- A service door for the front of a sheet-steel machine cabinet, flush with the wall when shut.
- Datum: the middle of the opening, which is 512 wide and 894 high, and the wall's outer face.
- Three surface hinges on the right: pins at x 254.5, heights 0 and ±386. Each leaf takes two M4 screws 14 mm inside the pin, at ±16.
- Seal: a foam ring 10 mm wide, its outer edge 2 mm inside the opening and its front 16 mm behind the outer face. It needs 2 mm of squeeze.
- Two quarter-turn locks for 22 mm panel holes. Their 36 mm cams catch a strip that reaches 22 mm into the opening on the left.
- A flush pull with a body of 25.4 x 65.4 and M4 screws 84 apart.
- Load: its own weight, the seal, and a hand's pull.
- Painted surroundings, carton dust. 100 a year.

A flat sheet of this size would bow between the locks and leak at the seal. The door is therefore a shallow tray of 1.9 mm DC01, laser-cut, with all four edges folded back.

The folds are 18 mm deep, so their edges press 2 mm into foam that begins at 16. The tray measures 506 x 888 mm, which leaves a 3 mm gap all round; its rim then meets the 10 mm foam ring near the outer edge. The folds stop 3.9 mm short of each corner. Left open, each corner would have a slot 2.8 mm wide and some 14 mm deep in front of the foam, and carton dust would get in there past the seal. Before painting, the four corners are therefore welded shut over the full 18 mm and ground flush, outside and along the edge that meets the foam. The slot is wider than the sheet is thick, so a copper bar behind it backs the weld. The corners come out round, with the 3.9 mm outside radius of the folds.

The locks sit at x -214, 42 mm from the opening's edge. There a 36 mm cam laps the strip by 16 mm and the lock's body stays clear of it. They are 490 mm apart in height, which spreads their pull along the seal. The pull's cut-out, 26 x 66 mm, lies between them at x -187, so the hand pulls on the side that opens.

Hinges and pull screw into press-in nuts in 5.4 mm holes, as the sheet is too thin to tap.

The model, in CadQuery:

```python
"""Door."""

import cadquery as cq

SHEET = 1.9
FOLD_R = 2
DOOR_X0, DOOR_X1, DOOR_Z0, DOOR_Z1, DOOR_GAP, DOOR_DEPTH = -312, 200, 304, 1198, 3, 18
DOOR_X = (DOOR_X0 + DOOR_X1) / 2
HINGE_PITCH = 386
HINGE_HOLES = (14, 16)
HINGE_X = DOOR_X1 - DOOR_GAP / 2
LOCK_X = -270
LOCK_PITCH = 490
PULL_X = -243
PULL_CUT = (26, 66)
PULL_SCREWS = 84
PANEL_HOLE = 22.3
CLINCH_HOLE = 5.4  # M4 self-clinching nuts


def both(size, middle=0):
    return middle - size / 2, middle + size / 2


def rounded_block(length, width, z0, z1, r):
    """A block from z0 up to z1, rounded on all edges but those at the bottom."""
    return (
        cq.Workplane("XY", origin=(0, 0, z0))
        .rect(length, width)
        .extrude(z1 - z0)
        .edges("|Z or >Z")
        .fillet(r)
    )


FOLD_OUT = FOLD_R + SHEET
DOOR_W, DOOR_H = DOOR_X1 - DOOR_X0, DOOR_Z1 - DOOR_Z0
length, width = DOOR_W - 2 * DOOR_GAP, DOOR_H - 2 * DOOR_GAP

# the corners are welded shut, so that no dust passes the seal there
door = rounded_block(length, width, -DOOR_DEPTH, 0, FOLD_OUT).cut(
    rounded_block(length - 2 * SHEET, width - 2 * SHEET, -DOOR_DEPTH, -SHEET, FOLD_R)
)

pull_cut = (
    cq.Workplane("XY", origin=(PULL_X - DOOR_X, 0, -2 * SHEET))
    .rect(*PULL_CUT)
    .extrude(4 * SHEET)
    .edges("|Z")
    .fillet(3)
)
door = door.cut(pull_cut)

hinge_points = [
    (HINGE_X - DOOR_X - HINGE_HOLES[0], k * HINGE_PITCH + y)
    for k in (-1, 0, 1)
    for y in (-HINGE_HOLES[1], HINGE_HOLES[1])
]
pull_points = [(PULL_X - DOOR_X, y) for y in both(PULL_SCREWS)]
lock_points = [(LOCK_X - DOOR_X, y) for y in both(LOCK_PITCH)]

holes = (
    cq.Workplane("XY", origin=(0, 0, -2 * SHEET))
    .pushPoints(hinge_points + pull_points)
    .circle(CLINCH_HOLE / 2)
    .extrude(4 * SHEET)
    .pushPoints(lock_points)
    .circle(PANEL_HOLE / 2)
    .extrude(4 * SHEET)
)

result = door.cut(holes)
```
